Forty times a year we need the lid of a diesel tank built into a loader's frame, which also serves as the floor for an air receiver of 110 kg and an air filter of 16 kg. The opening is 1598 mm long from wheel arch to tail plate and 658 mm wide from main plate to outer wall; with x from the arch and y from the main plate, the receiver stands on four M12 on 700 × 480 mm about (633, 330), the filter on four M12 on 240 × 240 mm about (1408, 170), and a filler with a 178 × 120 mm flange on two M10, 150 mm apart along x, about (1418, 470). Fuel must not seep past any bolt, and the machine shakes on broken floors.

Ten bolts stand over fuel, and any thread that went through would be a leak path. The lid is therefore 30 mm S355 with blind threads only: 18 mm tapped, and drilled three pitches deeper. The M12 holes are 23.3 mm deep at full width, and the drill's point goes 3.1 mm further, which leaves 3.7 mm of solid plate.

The same thickness carries the receiver without ribs, so the tank stays smooth inside. The outline is a plain rectangle welded along all four sides.

The only opening is a 70 mm hole under the filler. It is wide enough for a nozzle, and the flange, 120 mm across its narrow way, still covers it by at least 25 mm all round for its gasket.

Plasma cuts the outline and the filler hole; the threads are drilled and tapped in a jig, because their depth matters as much as their place.

The part in CadQuery (millimetres):

```python
"""Fuel tank top. The corner between arch and main plate, from which the brief measures, lies at x = 2482, y = 530; z runs up from the underside."""

import cadquery as cq

TYRE_FACE = 1200
FRAME_T = 30
REAR_IN = 500
REAR_OUT = REAR_IN + FRAME_T
SKIN_T = 12
BAY_IN = TYRE_FACE - SKIN_T
ARCH_END = 2470
TAIL_END = 4130
TAIL_T, TANK_T = 50, 30
TAIL_X = TAIL_END - TAIL_T
BAY_X = ARCH_END + SKIN_T
PITCH = {10: 1.5, 12: 1.75}

AIR_FILTER = (3890, 700, 0)
AIR_RECEIVER = (3115, 860, 0)
FILLER_BREATHER = (3900, 1000, 0)


def tap(spots, d, depth):
    """Blind tapped holes, drilled three pitches past the thread."""
    return spots.cboreHole(d - PITCH[d], d, depth, depth + 3 * PITCH[d])


FILLER_HOLE = 70

plate = (
    cq.Workplane("XY", origin=(BAY_X, REAR_OUT, 0))
    .box(TAIL_X - BAY_X, BAY_IN - REAR_OUT, TANK_T, centered=False)
    .faces(">Z").workplane(origin=FILLER_BREATHER)
    .hole(FILLER_HOLE)
)

plate = tap(plate.faces(">Z").workplane(origin=AIR_FILTER).rarray(240, 240, 2, 2), 12, 18)
plate = tap(plate.faces(">Z").workplane(origin=AIR_RECEIVER).rarray(700, 480, 2, 2), 12, 18)
plate = tap(plate.faces(">Z").workplane(origin=FILLER_BREATHER).rarray(150, 1, 2, 1), 10, 18)

result = plate
```
